Six screws hold a robot's sub-plate above a welded deck. Around each we need a distance piece that sets the gap and carries the screw's clamping force.

The deck's surface is z = 0 and the sub-plate's underside z = 30. Other supports of the same height stand under the same sub-plate, so the heights must agree. The screw is an M20 on the piece's axis, tightened to about 110 kN. The nearest edge of the sub-plate is 50 mm from that axis.

The load is steady compression, with the robot's movements on top. It gets wet. At 50 robots a year that makes 300 pieces.

Only squareness, height and bearing area matter here, and a plain ring turned from S235 bar gives all three. Facing both ends on the lathe keeps them parallel and the height at 30 mm, so the sub-plate rests on every support alike.

The hole is 22 mm, the usual clearance for an M20 screw. Outside it measures 60 mm, which stays 20 mm inside the sub-plate's edge. After the 0.5 mm chamfers about 2,320 mm² of face are left, so 110 kN presses with 47 MPa. S235 takes that without yielding, so the gap keeps its size when the screws are tightened. The piece is painted against rust, except on its two end faces: paint there would add to the height, and creep under the clamping force until the screw slackens.

CAD program (CadQuery, mm):

```python
"""Spacer."""

import cadquery as cq

CLEARANCE = {20: 22}  # ISO 273
LEAD_IN = 0.5

SPACER_HIGH = 30

result = (
    cq.Workplane("XY")
    .circle(60 / 2)
    .circle(CLEARANCE[20] / 2)
    .extrude(SPACER_HIGH)
    .edges("%CIRCLE")
    .chamfer(LEAD_IN)
)
```
